A technician swings this handle out by 90° to unlatch a fibre module, then pulls the module out by it. Origin on the axle's axis; x rearwards, z towards the latch face, mm.

- Bearings: two lugs, y=±3.65 to ±6.2, bore 1.44, open below until assembled.
- Nose: 12.4 wide beside the handle, underside z=−10.2, shoulder at x=1.75.
- Lever, 4.7 wide, between the lugs: its round nose lies across the axle's line, from x=−0.5 rearwards and up to z=0.67; its wings (top z=−0.95, out to y=±3.45) stay still for 15°, then go down 0.8 against about 9 N.
- Open stop: a lip with its rear face at x=−0.65, top z=−0.72.
- Shut: held by dimples 0.25 high on the nose's sides at x=0.38, z=−8.8.
- Finger force up to 10 N; pull 20 N.
- Neighbouring modules at 14.25 pitch.
- 300,000 a year.

Cams, axle and arms have to turn as one, and the cams are too thick to fold from the arms' sheet. I make the whole handle by metal injection moulding, in 420 stainless steel.

The arms are 0.55 mm thick and 13.7 mm wide over all, which leaves 0.55 mm to the next module. A slit frees a spring tongue in each. The dimple bends it 0.15 mm at 5.6 mm from its root, at about 790 MPa, so the steel is hardened to 45 HRC.

The axle is 1.3 mm thick and is cut away in the middle, where a yoke 5.2 mm wide inside straddles the lever. Each cheek of the yoke ends in a cam. Its rounded nose reaches 1.75 mm from the axis, 0.8 mm past the wings' rest height, and its flat underside meets the lip at 90 degrees. When shut, the grip bar lies 0.3 mm under the nose.

CAD program (FreeCAD, mm):

```python
"""Bail. About its axle. The arms hang down the nose's sides to the grip bar."""

from math import cos, radians, sin
import FreeCAD as App
import Part
from FreeCAD import Vector

HEIGHT = 8.5
BACK = 2.0                              # the module's top face, here underneath
BELLY = BACK + HEIGHT
NOSE_W = 13.7
NECK_L = 3.45
PLAY = 0.07                             # a side, in both pivots
AXLE_D = 1.3
AXLE = (1.7, 0, BELLY + AXLE_D / 2 + PLAY)
ARM_T, ARM_R, GRIP_T = 0.55, 0.95, 0.7
YOKE_IN, YOKE_OUT, YOKE_R, YOKE_H = 2.6, 3.2, (0.95, 1.65), 1.15
CAM_OUT = 3.5
CAM_FLAT, CAM_TIP, CAM_R = 1.3, (1.85, 0.3), 0.3            # its nose presses the wings down 0.8, most at 84 degrees
CLICK_W, CLICK_Z, CLICK_SLIT = 0.85, (1.7, 8.0), (1.0, 0.5)     # spring tongue in each arm: tip and root, and the slit there
DIMPLE_Z = 2.4
ARM_REAR, ARM_IN = NECK_L - 0.05, NOSE_W / 2 - ARM_T
X, Y, Z = Vector(1, 0, 0), Vector(0, 1, 0), Vector(0, 0, 1)


def side_line(points):
    """A polyline through the side view's (x, z) points."""
    return Part.makePolygon([Vector(x, 0, z) for x, z in points])


def side_solid(outline, width):
    """The side view's outline at y = width / 2; extruding by the width centres the solid."""
    return Part.Face(outline).translated(Y * (width / 2)).extrude(Y * -width)


def edges_along(shape, axis):
    """The straight edges parallel to the axis."""
    return [
        e for e in shape.Edges
        if isinstance(e.Curve, Part.Line) and abs(e.Curve.Direction.dot(axis)) > 0.9999
    ]


r, low, rear = AXLE_D / 2, -AXLE[2], ARM_REAR - AXLE[0]
edge, (tip, root) = rear - CLICK_W, (z + low for z in CLICK_Z)

arc_end = (ARM_R * cos(radians(15)), ARM_R * sin(radians(15)))
arc = Part.Arc(Vector(arc_end[0], 0, arc_end[1]), Vector(0, 0, ARM_R), Vector(-ARM_R, 0, 0))
sides = side_line([(-ARM_R, 0), (-ARM_R, low), (rear, low), (rear, -2.5), arc_end])
bail = side_solid(Part.Wire(sides.Edges + [arc.toShape()]), NOSE_W)
bail = bail.makeFillet(0.7, edges_along(bail, X))
# the front face's outline and the arcs over the axle
rim = []
for e in bail.Edges:
    c = e.CenterOfMass
    if (c.x < -ARM_R + 0.01 and c.z < -0.01) or c.z > 0.5:
        rim.append(e)
bail = bail.makeFillet(0.2, rim)
window = Part.makeBox(4, 2 * ARM_IN, 2 - low - GRIP_T, Vector(-2, -ARM_IN, low + GRIP_T))
window = window.makeFillet(0.1, edges_along(window, X))
bail = bail.cut(window)

# a slit frees a spring tongue in each arm; the neck's dimple clicks into it
foot = tip - CLICK_SLIT[1]
slit = side_solid(side_line([
    (edge, root), (edge - CLICK_SLIT[1], root), (edge - CLICK_SLIT[0], DIMPLE_Z + low), (edge - CLICK_SLIT[0], foot),
    (rear + 1, foot), (rear + 1, tip), (edge, tip), (edge, root),
]), NOSE_W)
slit = slit.makeFillet(0.2, edges_along(slit, Y))
bail = bail.cut(slit)

# yoke and axle; each cheek ends in a wider cam, whose flat underside is the stop
yoke = side_solid(side_line([
    (-YOKE_R[1], -r), (CAM_FLAT, -r), CAM_TIP, (0.3, YOKE_H), (-YOKE_R[1], YOKE_H), (-YOKE_R[1], -r),
]), 2 * CAM_OUT)
yoke = yoke.makeFillet(CAM_R, [e for e in edges_along(yoke, Y) if e.CenterOfMass.x > CAM_FLAT - 0.01])
for y in (YOKE_OUT, -CAM_OUT):
    yoke = yoke.cut(Part.makeBox(2, CAM_OUT - YOKE_OUT, 4, Vector(-2, y, -2)))
yoke = yoke.makeFillet(0.3, [e for e in edges_along(yoke, Z) if e.CenterOfMass.x < -YOKE_R[1] + 0.01])
axle = Part.makeCylinder(r, 2 * ARM_IN, Vector(0, -ARM_IN, 0), Y)
gap = Part.makeBox(2 + YOKE_R[0], 2 * YOKE_IN, 4, Vector(-YOKE_R[0], -YOKE_IN, -2))

result = bail.fuse([yoke, axle]).cut(gap).removeSplitter()
Part.show(result)
```
